- Passes heat from a copper cooling plate to forced air. Three of these stand in a row along the flow and share 345 W.
- Air: 20 l/s through all three in turn, entering at up to 35 °C.
- Friction through the three together: at most 350 Pa.
- Plate under it: 74 mm wide across the flow.
- Along the flow, rows of screw heads 7.5 mm across stand 64 mm apart, with one stack between two rows.
- Duct roof: 22.85 mm above the plate. A 2 mm foam strip between fins and roof must be squeezed by 25 to 40%.
- Mass: at most 70 g each.
- Needed: 300,000 a year.

Copper would weigh about 150 g a stack, so the fins are aluminium 1050-H14, which conducts well and weighs 46 g here. They are stamped from 0.3 mm strip and zipped together, then plated with 5 µm of nickel so that they can be soldered to the copper.

Each fin has a folded foot and top. The feet make a continuous solder face and the tops close the ducts, so air cannot escape upward.

43 fins at 1.75 mm pitch make 73.8 mm, just inside the plate's width. The 42 ducts, 1.45 × 20.9 mm, carry the air at 15.7 m/s. Fully developed flow would cost about 290 Pa over three stacks, but it needs some 75 mm to develop and starts afresh in each stack, which brings the friction to about 570 Pa. A 1.5 mm pitch would cost about 760 Pa.

As drawn, the stacks therefore miss the 350 Pa limit by about 220 Pa. Before they are made, the pitch must grow to 2.6 mm, with 29 fins across 73.1 mm, which costs about 330 Pa. That takes away a third of the fin area, so the copper plate will run hotter and its temperature must be worked out for the new pitch.

The length of 54 mm leaves 10 mm between stacks for the 7.5 mm heads. The height of 21.5 mm leaves 1.35 mm for the foam, a squeeze of 32%.

The model, in FreeCAD:

```python
"""Fin stack."""

import FreeCAD as App
import Part
from FreeCAD import Vector

FIN_T, FIN_PITCH, FINS, FIN_L, FIN_H = 0.3, 1.75, 43, 54, 21.5
thickness = FIN_T
pitch = FIN_PITCH
count = FINS
length = FIN_L
height = FIN_H

width = (count - 1) * pitch + thickness
block = Part.makeBox(length, width, height, Vector(-length / 2, -width / 2, 0))
gaps = [
    Part.makeBox(
        length,
        pitch - thickness,
        height - 2 * thickness,
        Vector(-length / 2, -width / 2 + thickness + i * pitch, thickness),
    )
    for i in range(count - 1)
]

result = block.cut(gaps)
Part.show(result)
```
